- Carries a robot's upper body, 4 kg with its centre 130 mm up, on the waist joint.
- Datum: the tube's lower end, on its axis; angles run from the robot's left, and 90 degrees is its back.
- Below: a flange with a socket of 30.1 mm bore, 11 mm deep. Three M3 screws come through its wall at height 6.5 mm, at 30, 150 and 270 degrees, and a 3 mm pin at 90 degrees.
- Above: a plug whose shoulder stands 56.1 mm up. Its spigot is 26.36 mm across and 18 mm long. On its back it has M3 threads 4.5 and 13.5 mm below the shoulder, and a 3 mm pin at 9 mm.
- The waist servo twists it with 15.7 N m at stall.
- The robot is over its mass target.
- 40 a year.

Two round neighbours ask for a tube, so I start from drawn 6061, 30 mm across with a 4 mm wall. The full wall is needed only at the foot, where the flange's three screws find their M3 threads.

Above 13 mm I bore it to 26.4 mm. That fits the plug's spigot and leaves 1.8 mm of wall. With the body held level, the bending moment is 4 x 9.81 x 0.13 = 5.1 N m, which is only 5 MPa in that section. The tightest place is the pin at stall: 15.7 N m at 14 mm radius is about 1,100 N on 1.8 x 3 mm, or 200 MPa if the screws' grip gives no help.

Both ends butt on shoulders, which set the height. The pins' holes are therefore slots along the axis, and the pins only stop the tube from turning.

CAD program (FreeCAD, mm):

```python
"""Waist tube."""

import math
import FreeCAD as App
import Part
from FreeCAD import Vector

Y = Vector(0, 1, 0)
Z = Vector(0, 0, 1)
ANKLE_Z = 84
SHIN = 211
THIGH = 210
KNEE_Z = ANKLE_Z + SHIN
HIP_Z = KNEE_Z + THIGH
CLEARANCE = {2.5: 2.9, 3: 3.4, 4: 4.5}
LEAD_IN = 0.4
DOWEL = 3
EASY = 0.03
SLOT_PLAY = 0.6  # where a second pin or a shoulder already places a piece, the pin's hole is a slot, this much longer than wide
LARGE_HALF, LARGE_PROUD = 24, 7
SHIM = 0.38
TUBE_WALL, COLLAR = 2, 6
TUBE_SCREWS, TUBE_DOWEL = (4.5, 13.5), 9  # from the tube's end
BLOCK_Z = HIP_Z + 32
BLOCK_HEIGHT = 12
BLOCK_BOSS = 5.5
BLOCK_FACE = BLOCK_Z + BLOCK_HEIGHT + BLOCK_BOSS
FLOOR_TOP = BLOCK_FACE + SHIM + LARGE_PROUD
ROOF_Z = FLOOR_TOP + 2 * LARGE_HALF
WAIST_Z = ROOF_Z + LARGE_PROUD
TUBE_D = 30  # waist and forearms
WAIST_WALL, WAIST_FOOT = 4, 13  # the flange's screws are tapped into its wall, which is bored thin above that height
FLANGE_SEAT = 7
FLANGE_SCREW_Z = 13.5
FLANGE_SCREW_ANGLES = (30, 150, 270)
BASE_Z = 686
WAIST_TUBE = BASE_Z - COLLAR - WAIST_Z - FLANGE_SEAT


def slotted(at, depth):
    """A milled slot that slips over a dowel and leaves it play along z."""
    r, play = (DOWEL + EASY) / 2, SLOT_PLAY / 2
    right_low, right_high = at + Vector(r, 0, -play), at + Vector(r, 0, play)
    left_low, left_high = at + Vector(-r, 0, -play), at + Vector(-r, 0, play)
    wire = Part.Wire([
        Part.LineSegment(right_low, right_high).toShape(),
        Part.Arc(right_high, at + Z * (play + r), left_high).toShape(),
        Part.LineSegment(left_high, left_low).toShape(),
        Part.Arc(left_low, at - Z * (play + r), right_low).toShape(),
    ])
    return Part.Face(wire).extrude(Y * -depth)


def circle_points(d, angles=range(0, 360, 60)):
    return [(d / 2 * math.cos(math.radians(a)), d / 2 * math.sin(math.radians(a))) for a in angles]


def turned(profile):
    """Revolves corners (radius, z) about z."""
    corners = [Vector(r, 0, z) for r, z in profile]
    return Part.Face(Part.makePolygon(corners + corners[:1])).revolve(Vector(0, 0, 0), Z, 360)


def tube_bore(d):
    """Tube ends are bored to take a plug."""
    return d - 2 * TUBE_WALL + 0.4


def tube_ends(d, length, wall, deep):
    """Corners of a tube's foot and head, each from the bore to the outside. deep: how far it is bored."""
    inside, bored = d / 2 - wall, tube_bore(d) / 2
    rim = [(d / 2 - LEAD_IN, 0), (d / 2, LEAD_IN)]
    socket = [(inside, deep), (bored, deep), (bored, LEAD_IN), (bored + LEAD_IN, 0)] + rim
    return [(inside, 0)] + rim, [(r, length - z) for r, z in socket]


def wall_holes(d, heights):
    return [Part.makeCylinder(CLEARANCE[3] / 2, TUBE_WALL + 0.5, Y * (d / 2) + Z * z, Y * -1) for z in heights]


def wall_dowels(d, heights, wall=TUBE_WALL):
    """A tube butts on a shoulder, so its dowels only clock it."""
    return [slotted(Y * (d / 2) + Z * z, wall + 0.5) for z in heights]


FLANGE_WAYS = [Vector(x, y, 0) for x, y in circle_points(2, FLANGE_SCREW_ANGLES)]
WAIST_TUBE_HOLES = wall_holes(TUBE_D, [WAIST_TUBE - z for z in TUBE_SCREWS]) + [
    Part.makeCylinder(3 / 2, WAIST_WALL + 0.5, way * (TUBE_D / 2) + Z * (FLANGE_SCREW_Z - FLANGE_SEAT), way * -1)
    for way in FLANGE_WAYS]
WAIST_TUBE_FITS = wall_dowels(TUBE_D, [WAIST_TUBE - TUBE_DOWEL]) + wall_dowels(TUBE_D, [FLANGE_SCREW_Z - FLANGE_SEAT], WAIST_WALL)

foot, head = tube_ends(TUBE_D, WAIST_TUBE, WAIST_WALL, deep=WAIST_TUBE - WAIST_FOOT)
result = turned(foot + head[::-1]).cut(WAIST_TUBE_HOLES + WAIST_TUBE_FITS)
Part.show(result)
```
